This part guides and holds a robot's slide-in battery: 22 kg, 230 wide, 680 long, 193 high, its top and bottom edges rounded to a radius of 5. Slopes reach 15°, with shocks and splash.

Datum: the body's front face, on the centreline, at the top of two 20 mm aluminium bearers. These lie at x ±90, from 3 to 583 behind the face. The tunnel is 270 wide and 244 high.

- The battery's nose stands 70 ahead of the face. It rides on two strips, 30 wide and 5 high, at x ±90. Each has M4 screws 64 and 20 ahead and a locating pin 594 behind.
- At its tail a 64 × 26 plug enters, centred 100 above the battery's underside, with fixings at ±46.
- Latch catches bolt on with M6 at x ±136, 24 and 52 ahead.
- A charging block hangs underneath from M4 points at x ±55, 34 ahead.

A separate clamp stops forward thrust. Twenty a year.

One folded sheet can be floor, guides and end stop, so the battery and its plug are located by the same piece. It is 3 mm 5052-H32, laser-cut and folded, the long guides first, then welded to the bearers.

The sides stand 22 mm high and 234 mm apart inside, leaving 2 mm each side of the battery. They begin at the tunnel's mouth, so the battery is lined up before it nears the plug.

The far end rises 205 mm: 3 of floor, 5 of strip, 193 of battery, 1 of play and 3 of sheet. It then folds forward over the battery and keeps its tail down. On a 15° climb this wall takes 22 × 9.81 × sin 15° = 56 N. Its 70 × 32 mm window leaves 3 mm round the plug.

At the nose the floor widens to 340 mm, to reach the catches. Studs for plug and charging block, and the strips' pins, are pressed into 4 mm holes before welding.

The model, in CadQuery:

```python
"""Battery tray."""

import cadquery as cq

SHEET, BEND_R = 3, 4
CLEAR = {3: 3.4, 4: 4.5, 5: 5.5, 6: 6.6, 8: 9, 10: 11, 12: 12.5, 16: 16.5}
BODY_Z = 145
FLOOR_Z = BODY_Z + SHEET
BATTERY_L = 680
BATTERY_H = 193
BATTERY_NOSE = -470
BATTERY_SOCKET, BATTERY_SOCKET_Z = (64, 26, 16), 100
CONNECTOR_STUDS = [(-46, 0), (46, 0)]
BEARER = 20
BEARER_X = 90
TRAY_Z, TRAY_NOSE, TRAY_W, WING_W, WING_L = FLOOR_Z + BEARER, -478, 240, 340, 76
TRAY_END = BATTERY_NOSE + BATTERY_L + 1 + SHEET
RUNNER = (30, 682, 5)
RUNNER_SCREWS = [(0, 14), (0, 58)]
RUNNER_PIN = 672
BATTERY_Z = TRAY_Z + SHEET + RUNNER[2]
BATTERY_TOP = BATTERY_Z + BATTERY_H
CLAMP_W = 242
CATCH_Y = -438
CATCH_SCREWS = [(18, -14), (18, 14)]
GUIDE_H = 22
DOCK_Y = -434
DOCK_STUDS = [(-55, 0), (55, 0)]


def both_sides(points):
    return [(s * x, y) for s in (-1, 1) for x, y in points]


def shifted(points, dx=0, dy=0):
    return [(x + dx, y + dy) for x, y in points]


def make_battery_tray():
    """Its sides stand up as guides, right from the tunnel's mouth. Its far end carries the connector, and hooks over the battery's rounded edge.

    The origin is the middle of its nose, on the underside, 78 mm ahead of the body's front face; y runs backward.
    """
    half, corner, length = TRAY_W / 2, BEND_R + SHEET, TRAY_END - TRAY_NOSE
    height = BATTERY_TOP + 1 + SHEET - TRAY_Z
    start, stop = WING_L + SHEET, length - 2 * corner
    floor = cq.Workplane("XY")
    wall = cq.Workplane("XZ", origin=(0, length, BATTERY_Z + BATTERY_SOCKET_Z - TRAY_Z))

    # floor, end wall and hook
    spine = (
        cq.Workplane("YZ")
        .polyline([
            (0, 0), (length, 0), (length, height), (length - 35, height),
            (length - 35, height - SHEET), (length - SHEET, height - SHEET),
            (length - SHEET, SHEET), (0, SHEET),
        ])
        .close()
        .extrude(half - corner - SHEET, both=True)
        .edges("|X")
        .filter(lambda e: abs(e.Center().y - (length - SHEET)) < 0.01)
        .fillet(BEND_R)
        .edges("|X and >Y")
        .fillet(corner)
    )

    # side guides
    guides = (
        cq.Workplane("XZ", origin=(0, start, 0))
        .polyline([
            (-half, GUIDE_H), (-half, 0), (half, 0), (half, GUIDE_H),
            (half - SHEET, GUIDE_H), (half - SHEET, SHEET),
            (SHEET - half, SHEET), (SHEET - half, GUIDE_H),
        ])
        .close()
        .extrude(start - stop)
        .edges("|Y")
        .filter(lambda e: abs(e.Center().z - SHEET) < 0.01)
        .fillet(BEND_R)
        .edges("|Y and <Z")
        .fillet(corner)
    )

    wings = (
        cq.Workplane("XY", origin=(0, WING_L / 2, 0))
        .rect(WING_W, WING_L)
        .extrude(SHEET)
        .edges("|Z")
        .fillet(6)
    )
    tray = spine.union(guides).union(wings)

    # connector socket and its studs
    socket = wall.rect(BATTERY_SOCKET[0] + 6, BATTERY_SOCKET[1] + 6).extrude(SHEET).edges("|Y").fillet(6)
    tray = tray.cut(socket)
    tray = tray.cut(wall.pushPoints(CONNECTOR_STUDS).circle(4 / 2).extrude(SHEET))

    # holes in the floor
    catch_screws = both_sides(shifted(CATCH_SCREWS, CLAMP_W / 2 - SHEET, CATCH_Y - TRAY_NOSE))
    runner_screws = both_sides(shifted(RUNNER_SCREWS, BEARER_X))
    studs = shifted(DOCK_STUDS, 0, DOCK_Y - TRAY_NOSE) + both_sides([(BEARER_X, RUNNER_PIN)])
    for d, points in ((CLEAR[6], catch_screws), (CLEAR[4], runner_screws), (4, studs)):
        tray = tray.cut(floor.pushPoints(points).circle(d / 2).extrude(SHEET))
    return tray


result = make_battery_tray()
```
